Design the cover for a motor's terminal box, 20,000 a year. Installers remove it to connect the supply; closed, it must keep out dust and water jets (IP55). Heights are from the box's rim.

- Box: metal and earthed, 84 mm square outside with 6 mm corner radii and 3 mm walls. Four M4 threads lie on a 70.5 mm square.
- Gasket: rubber, 84 mm square and 2 mm thick, with a 7.4 mm hole round each screw. It must close to 1.6 mm however hard the screws are tightened.
- Live studs: up to 460 V, ending 4 mm below the rim. They need 9.5 mm to any earthed metal.
- If the cover is metal, it must be earthed whenever it is screwed down, without a separate wire.
- Headroom: 32 mm above the rim.

Three things set this lid: the gasket's squeeze, the earth path and the distance to the live studs.

Round each screw hole a 7 mm stop stands 1.6 mm proud and passes through the gasket's 7.4 mm hole. The screws pull it down onto the box, so the 2 mm rubber always closes by 20%. The same contact earths the lid, so the stop faces, and the box's rim where they land, must stay free of paint.

The underside is hollowed by 4.5 mm. The roof then lies 1.6 + 4.5 = 6.1 mm above the rim and 10.1 mm from the stud ends. A flat lid would leave only 5.6 mm, against the 9.5 mm required. A 4 mm hollow would leave 9.6 mm, but 0.1 mm to spare is less than castings vary in height, so some lids would come too near the studs. The deeper hollow has 0.6 mm to spare.

Die-cast A380 gives stops, hollow and tapered screw holes to size without machining. The roof is 2.5 mm thick and the rim 3 mm wide, in line with the box wall. The corners stay solid round the screws, so the clamping force goes straight down into the stops. The lid is 7 mm high above its rim.

The part in OpenSCAD (millimetres):

```openscad
// Lid, as fitted. z = 0 is its face on the gasket, 1.6 above the box's rim.

$fn = 96;

CLEAR = 4.5;  // M4
BOX_W = 84;
BOX_R = 6;
BOX_WALL = 3;
LID_H = 7;  // holds the roof 10.1 from the live studs
LID_T = 2.5;
LID_SCREWS = 70.5;
LID_GASKET_T = 2;
SQUEEZED = 0.8;
STOP_D = 7;  // stops round the screws set the gasket's squeeze, and earth the lid to the box
LID_BOSS = 5.5;
ROOM_R = 1.4;

stop_h = LID_GASKET_T * SQUEEZED;
eps = 0.01;

module at_square(pitch) {
    for (a = [-1, 1], b = [-1, 1])
        translate([a * pitch / 2, b * pitch / 2, 0]) children();
}

// Points of an arc about c, from angle a to angle b.
function arc(c, r, a, b, n = $fn / 4) =
    [for (i = [0:n]) let (t = a + (b - a) * i / n) c + r * [cos(t), sin(t)]];

// A drafted wall with a fillet r at its top, as [inset, z] from z = low to z = h.
function wall(h, angle, r, low = 0) =
    let (z = h - r, inset = z * tan(angle) + r / cos(angle))
    concat([[low * tan(angle), low]],
           arc([inset, z], r, 180 - angle, 90, $fn / 8));

// A square room less a screw boss in each corner, drawn in by inset.
function room_outline(width, screws, boss, inset) =
    let (
        s = screws / 2,
        far = width / 2 - ROOM_R,
        near = s - boss - ROOM_R,
        corner = concat(
            arc([far, near], ROOM_R - inset, 0, 90, $fn / 8),
            arc([s, s], boss + inset, 270, 180),
            arc([near, far], ROOM_R - inset, 0, 90, $fn / 8)
        )
    )
    [for (k = [0:3], p = corner)
        k == 0 ? p : k == 1 ? [-p[1], p[0]] : k == 2 ? -p : [p[1], -p[0]]];

module shell() {
    hull()
        at_square(BOX_W - 2 * BOX_R)
            rotate_extrude()
                polygon(concat(
                    [[0, 0]],
                    [for (p = wall(LID_H, 3, 2.5)) [BOX_R - p[0], p[1]]],
                    [[0, LID_H]]
                ));
}

module room() {
    levels = wall(LID_H - LID_T, 5, 0.8, -eps);
    layers = [for (l = levels)
        [for (p = room_outline(BOX_W - 2 * BOX_WALL, LID_SCREWS, LID_BOSS, l[0]))
            [p[0], p[1], l[1]]]];
    n = len(layers[0]);
    m = len(layers);
    polyhedron(
        points = [for (layer = layers, p = layer) p],
        faces = concat(
            [[for (i = [0:n - 1]) i]],
            [[for (i = [n - 1:-1:0]) (m - 1) * n + i]],
            [for (j = [0:m - 2], i = [0:n - 1])
                let (k = (i + 1) % n, low = j * n, high = low + n)
                each [[low + i, high + i, high + k], [low + i, high + k, low + k]]]
        ),
        convexity = 6
    );
}

// The room of the core pins, d across at z = 0 and wider above and below.
module cored(d, above, below, angle) {
    rotate_extrude()
        polygon([
            [0, -below],
            [d / 2 + below * tan(angle), -below],
            [d / 2, 0],
            [d / 2 + above * tan(angle), above],
            [0, above]
        ]);
}

module stop() {
    translate([0, 0, -stop_h])
        cylinder(h = stop_h + eps, r1 = STOP_D / 2 - stop_h * tan(3), r2 = STOP_D / 2);
}

difference() {
    union() {
        difference() {
            shell();
            room();
        }
        at_square(LID_SCREWS) stop();
    }
    at_square(LID_SCREWS) cored(CLEAR, LID_H + eps, stop_h + eps, 3);
}
```
